A cable bundle about 32 mm thick rises through a fixed steel tube in the middle of a robot's waist. Above the tube it is clamped to the frame, which turns ±180°, so the bundle sweeps round the tube's rim all day. The rim would cut the sheaths. Design something for the rim that spares them.

The tube is 108 mm inside and 120 mm outside. From its top face, the turning frame's floor and a shaft seal lie 6 mm lower, and nothing may touch them. A cable bracket on the frame passes 100 mm from the axis. The part has to stay in place without turning or lifting, and must not need grease, because dust would stick to it. 400 a year.

The sheaths need a slippery edge without a sharp corner. Acetal slides well dry. At 400 a year turning it from bar needs no mould.

A spigot 108.08 mm across goes 20 mm into the tube. Its 0.08 mm of interference can't hold it alone: for each degree of cooling, acetal shrinks about 0.01 mm more than steel on this diameter, so some 8 °C below the temperature of fitting a plain spigot is loose, and the bundle can turn or lift it. So the spigot has three holes 3.2 mm across and 3 mm deep, evenly round its outside and 3 mm below the flange, for M3x8 set screws in tapped holes through the tube's wall. The tube's designer is asked for these: three M3 holes, evenly round the tube and 3 mm below its top face, with their outer edges rounded, because the shaft seal's lip is pushed over them when it is fitted. The screws go in from outside, between flange and floor, until they are flush with the tube, and then reach 2 mm into the spigot. They press on nothing, so they are set with threadlocker, and they have no heads that a cable could meet. A flange 136 mm across covers the whole rim and overhangs the tube by 8 mm on each side. It sits on the tube's top face, so it stays 6 mm above the turning floor, and its 68 mm radius is well inside the bracket's path.

From the 98 mm bore the surface opens outward in short slopes to the top, 9 mm above the rim, and breaks down again at the outer edge. The bundle leans on a bell in place of an edge. The lower end of the bore is bevelled too, so that cables don't catch when they are drawn through.

The model, in FreeCAD:

```python
"""Cable mouth. Z is the tube's axis, pointing up, and the tube's top face lies at z = 440."""

import FreeCAD as App
import Part
from FreeCAD import Vector

X, Z = Vector(1, 0, 0), Vector(0, 0, 1)

TUBE_BORE = 108
TUBE_Z = (184, 440)


def turned(profile):
    """A profile of (radius, height), revolved."""
    points = [Vector(r, 0, z) for r, z in profile]
    face = Part.Face(Part.makePolygon(points + points[:1]))
    return face.revolve(Vector(0, 0, 0), Z, 360)


CABLE_MOUTH = [(TUBE_BORE / 2 + r, TUBE_Z[1] + z) for r, z in ((-1, -20), (0.04, -19), (0.04, 0), (14, 0), (14, 7), (12, 9), (6, 9), (1, 7), (-3, 3), (-5, -2), (-5, -16), (-3, -20))]
# Set screws in the tube's wall reach into these holes, so that the mouth can't turn or lift when cold has loosened its spigot.
SCREW_HOLE, SCREW_Z = (3.2, 3), TUBE_Z[1] - 3  # diameter and depth; height
SCREW_WAYS = [App.Rotation(Z, 120 * k).multVec(X) for k in range(3)]
cuts = [Part.makeCylinder(SCREW_HOLE[0] / 2, SCREW_HOLE[1] + 1, way * (TUBE_BORE / 2 + 0.04 - SCREW_HOLE[1]) + Z * SCREW_Z, way) for way in SCREW_WAYS]

result = turned(CABLE_MOUTH).cut(cuts)
Part.show(result)
```
